An instrument's plastic door is held shut by a magnet, and this is the piece that the magnet lands on. The datum is the axis of an M3 screw that comes from the front through the plastic housing and has to hold the piece; it reaches 3.8 mm past the front face. The magnet, 6 mm across, lands on the front face 21 mm below that axis. The piece lies in a pocket 13.8 mm wide that ends 32.5 mm below the screw, and a circuit board starts 7 mm above it. Indoor air with some solvent vapour; the door is opened many times a day. Annual quantity 4,000.

A magnet needs iron with a flat face, so this is a plain plate of DC01 steel, 10 x 36.5 mm, with 1 mm corners. It is laser-cut, tumbled and plated with 5 µm of zinc against rust; so thin a coat hardly weakens the magnet's hold.

It is 3 mm thick so that it can be its own nut: an M3 thread of 0.5 mm pitch gets six turns, and nobody has to hold a loose nut in the pocket.

The plate ends 5 mm above the screw, 2 mm short of the circuit board, and 31.5 mm below it. The magnet's centre is then 10.5 mm from the lower end and 5 mm from each side, so its whole face lands on steel even if the door hangs 1 mm off.

The part in build123d (millimetres):

```python
"""Door catch, seen from the front with y upward. The screw's axis, the brief's datum, is at PANEL_SCREW, not at the origin; the front face is z = CATCH_T."""

import math
from build123d import *

PANEL_SCREW = (8.5, 246)
CATCH = (3.5, 13.5, 214.5, 251)
CATCH_T = 3
ADD = Mode.ADD
CUT = Mode.SUBTRACT


def level(z):
    """Plan (x, y); pads rise."""
    return Plane.XY.offset(z)


def outline(plane, points, inset=0.0, radius=0.0):
    with BuildSketch(plane) as sketch:
        turn = sum(a[0] * b[1] - a[1] * b[0] for a, b in zip(points, [*points[1:], points[0]]))
        Polygon(*(points if turn > 0 else points[::-1]), align=None)
        if inset:
            offset(amount=-inset, kind=Kind.INTERSECTION)
        if radius:
            fillet(sketch.vertices(), radius)
    return sketch.sketch


def rect(plane, u0, u1, v0, v1, radius=0.0):
    return outline(plane, [(u0, v0), (u1, v0), (u1, v1), (u0, v1)], radius=radius)


def discs(plane, d, *places):
    with BuildSketch(plane) as sketch:
        with Locations(*(places or [(0, 0)])):
            Circle(d / 2)
    return sketch.sketch


def pad(sketch, amount, slope=0.0, mode=ADD):
    """Extrudes a sketch; its sides lean in by slope degrees."""
    solids = []
    for face in sketch.faces():
        way = face.normal_at() * math.copysign(1, amount)
        solid = Solid.extrude(face, way * abs(amount))
        if slope:
            solid = solid.draft([f for f in solid.faces() if abs(f.normal_at().dot(way)) < 1e-6], Plane(face.center(), z_dir=way), slope)
        solids.append(solid)
    add(solids, mode=mode)


with BuildPart() as catch:
    pad(rect(level(0), *CATCH, 1), CATCH_T)
    pad(discs(level(0), 3, PANEL_SCREW), CATCH_T, mode=CUT)

result = catch.part
```
